Please design the wrench and test fitting at the back of the insulating plug in a 35 kV cable connector. Crews tighten the plug by it to between 68 and 81 N m, with a 25.4 mm hexagon socket. A hook-stick detector also reads its voltage.

Positions are from the plug's back face, outward positive.

- **Plug:** filled epoxy, gelled under pressure round its metal parts. The flange is 72.5 mm across down to -20.5 mm; a cone follows, 58.5 mm across at its foot. A live contact, 27 mm across and at 21.1 kV to earth, ends at -43.75 mm. Leave 19 mm of resin or more in front of it, and couple to it with about 1 pF.
- **Cap:** conductive rubber, which snaps on this part and earths it. Its bore is 29.5 mm at +1.5, closes to 26.2 mm at +8 and opens to 29 mm by +14. Its floor is at +18.5. A stick pulls it off with 50 to 200 N.

Air is -40 to +65 C. We need 30,000 a year.

The fitting has to take 81 N m, pass it to epoxy and conduct. I turn it from 6061-T6 bar and mill the hexagon. Aluminium also expands more nearly like filled epoxy than steel does, which matters at -40 C.

The shank is 28 mm across and buried 24 mm, which leaves 19.75 mm of resin before the live contact. Its inner rim is rounded at 6 mm, since a sharp one would concentrate the field. From -13 to -1 mm it is knurled, though drawn plain. There the resin carries 2 × 81,000 / (π × 28² × 12) = 5.5 MPa. A groove 4 mm wide and 1.5 mm deep keys the shank against pull.

The hexagon runs from +10 to +17 mm, 1.5 mm short of the cap's floor. Behind it a 22 mm neck gives the cap's 26.2 mm lip room to close and the milling cutter room to run out. The lip's ramp then presses on the corners, which are 29 mm across. Twist in the neck is 16 × 81,000 / (π × 22³) = 39 MPa, which is low for this alloy.

CAD program (OpenSCAD, mm):

```openscad
// Hex insert.

$fn = 96;
eps = 0.01;

ANCHOR_W = 4;  // a groove that keys the hex insert in the epoxy
ANCHOR_DEPTH = 1.5;
HEX_AF = 25.4;  // takes a 1 inch socket
HEX_FROM = 10;
HEX_TO = 17;
HEX_CHAMFER = 1.2;
HEX_CORNERS_D = 29;
HEX_BASE_D = 28;
HEX_BASE_L = 4;
HEX_NECK_D = 22;
HEX_NECK_FROM = 8;
HEX_NECK_FILLET = 0.5;
HEX_BURIED = 24;
HEX_DOME = 6;
HEX_KNURL = [-13, -1];

// The points of a quarter arc, or any other, from angle a to angle b.
function arc(centre, r, a, b, steps = $fn / 4) =
    [for (i = [0:steps]) let (t = a + (b - a) * i / steps) centre + r * [cos(t), sin(t)]];

// The corners of the groove that begins at x in an insert of radius r.
function anchor_groove(x, r) = [
    [r, x],
    [r - ANCHOR_DEPTH, x],
    [r - ANCHOR_DEPTH, x + ANCHOR_W],
    [r, x + ANCHOR_W]
];

// The half section; a point is [radius, position along the axis].
module section() {
    base = HEX_BASE_D / 2;
    neck = HEX_NECK_D / 2;
    corners = HEX_CORNERS_D / 2;
    polygon(concat(
        [[0, -HEX_BURIED]],
        arc([base - HEX_DOME, HEX_DOME - HEX_BURIED], HEX_DOME, -90, 0),
        anchor_groove(HEX_KNURL[0] - ANCHOR_W, base),
        [[base, HEX_BASE_L], [neck, HEX_NECK_FROM]],
        arc([neck + HEX_NECK_FILLET, HEX_FROM - HEX_NECK_FILLET], HEX_NECK_FILLET, 180, 90),
        [
            [corners - HEX_CHAMFER, HEX_FROM],
            [corners, HEX_FROM + HEX_CHAMFER],
            [corners, HEX_TO - HEX_CHAMFER],
            [corners - HEX_CHAMFER, HEX_TO],
            [0, HEX_TO]
        ]
    ));
}

module hex_insert() {
    rotate([90, 0, 90])
        difference() {
            rotate_extrude() section();
            translate([0, 0, HEX_FROM - eps])
                linear_extrude(HEX_TO - HEX_FROM + 2 * eps)
                    difference() {
                        circle(HEX_CORNERS_D);
                        rotate(30) circle(HEX_AF / 2 / cos(30), $fn = 6);
                    }
        }
}

hex_insert();
```
